- Closes the bottom of an upright oil diffusion pump and boils its 250 mL of oil at about 250 °C.
- Datum: the oil-side face. Angles run counterclockwise seen from below.
- Barrel: pipe 114.3 x 3 mm, its end on the rim.
- Jet stack: stands on the floor on a tube 80 mm outside, 77 mm bore. It must be centred, and drop back after an inrush of air lifts it 6.1 mm.
- Aiming pin: 4 x 14 mm, pressed in 40.5 mm from the axis at 280°, standing 8 mm high.
- Oil condensed outside the tube must get back inside.
- Below: a flat 1,450 W heater ring, 100 mm outside and 38 mm inside, on three M6 weld studs at radius 37 mm (60°, 180°, 300°).
- Cut-out in the middle: two M3 screws 24 mm apart, at 90° and 270°.
- Pressure: 1 bar from below.
- 200 a year.

Heat has to cross into the oil over as much surface as possible, through a plate that also holds vacuum. I turn it from 304L, then mill and drill it.

- **Grooves.** Five grooves, 4 mm wide and 7 mm deep, add 2 x 7 x 2π x 175.5 = 15,400 mm² to a flat 9,200, about 2.7 times in all. The outermost leaves a 3.15 mm lip, which matches the barrel's wall for the butt weld.
- **Thickness 12 mm.** Under the grooves 5 mm remains. Taken as 5 mm throughout, the plate sees 1.24 x 0.1 x (54/5)² = 14 MPa.
- **Middle.** It stays solid, as the M3 holes go 8 mm deep.
- **Collar.** It is 76.4 mm outside, 0.3 mm clear of the tube all round. It stands 12 mm high with the top 4 mm tapered, so a stack lifted 6.1 mm is still on its full diameter.
- **Channels.** Two, 6 mm wide, cut through ribs and collar and lead oil in under the tube.

The part in build123d (millimetres):

```python
"""Boiler floor, drawn upside down: z = 0 is the oil-side face, and z runs down to the heater. The outermost groove leaves a lip of the barrel's section for the butt weld; two channels lead the oil inward."""

from build123d import *

EDGE = 0.5
BARREL_D = 114.3
FLOOR_T, RIB_H, RIB_GAP, RIB_GAPS, CHANNEL_W = 12, 7, 4, (19.5, 26, 32.5, 45.5, 52), 6
GUIDE_H, GUIDE_WALL, GUIDE_LEAD = 12, 3, 4  # tapered collar that centres the jet stack
CUTOUT_PITCH = 24
STUB_ANGLE = 33
WALL = 1.5
ARM_ANGLE = 313
ROD_D = 8
TOP = (32, 577, ROD_D, 1.3, 25, 7, 7, 19.4)
MIDDLE = (55, 460, TOP[0], 1.8, 25, 16, 7, 42)
LOWER = (80, 334, MIDDLE[0], 2.5, 13, 22, 8, 66)
TUBE_PLAY = 0.3
PIN_D = 4
PIN_R = 40.5
PIN_IN = 6


def rod(d, z0, z1, mode=Mode.ADD):
    with Locations((0, 0, (z0 + z1) / 2)):
        Cylinder(d / 2, abs(z1 - z0), mode=mode)


def bore(d, z0, z1):
    rod(d, z0, z1, Mode.SUBTRACT)


def rims(builder, d):
    return builder.edges().filter_by(GeomType.CIRCLE).filter_by(lambda e: abs(e.radius - d / 2) < 1e-4).sort_by(Axis.Z)


def ring(d, hole, length):
    with BuildPart() as part:
        rod(d, 0, length)
        if hole:
            bore(hole, 0, length)
    return part.part


KEYED = Rot(Z=ARM_ANGLE - STUB_ANGLE)
PIN_PLACE = KEYED * Pos(X=PIN_R)
CHANNELS = [[(KEYED * Pos(Y=side * r)).position for r in (RIB_GAPS[0] + 2, RIB_GAPS[-1] - 2)] for side in (-1, 1)]
CUTOUT_SCREWS = list(PolarLocations(CUTOUT_PITCH / 2, 2, 90))


def spigot(tube):
    """What enters a drawn jet tube at its least bore."""
    return tube - 2 * (WALL + TUBE_PLAY)


def floor_blank():
    with BuildPart() as part:
        rod(BARREL_D, 0, FLOOR_T)
        chamfer(rims(part, BARREL_D)[-1], EDGE)
        guide = spigot(LOWER[0])
        rod(guide, GUIDE_LEAD - GUIDE_H, 0)
        with Locations((0, 0, GUIDE_LEAD / 2 - GUIDE_H)):
            Cone((guide - GUIDE_LEAD) / 2, guide / 2, GUIDE_LEAD)
        bore(guide - 2 * GUIDE_WALL, -GUIDE_H, 0)
    return part.part


with BuildPart() as part:
    add(floor_blank())
    for r in RIB_GAPS:
        add(ring(2 * r + RIB_GAP, 2 * r - RIB_GAP, RIB_H), mode=Mode.SUBTRACT)
    with BuildSketch(Plane.XY.offset(RIB_H)):
        for inner, outer in CHANNELS:
            SlotCenterPoint((inner + outer) / 2, outer, CHANNEL_W)
    extrude(amount=-RIB_H - GUIDE_H, mode=Mode.SUBTRACT)
    with Locations(PIN_PLACE):
        bore(PIN_D - 0.02, 0, PIN_IN + 1)
    with Locations(CUTOUT_SCREWS):
        bore(3, FLOOR_T - 6, FLOOR_T)
        bore(2.5, FLOOR_T - 8, FLOOR_T)

result = part.part
```
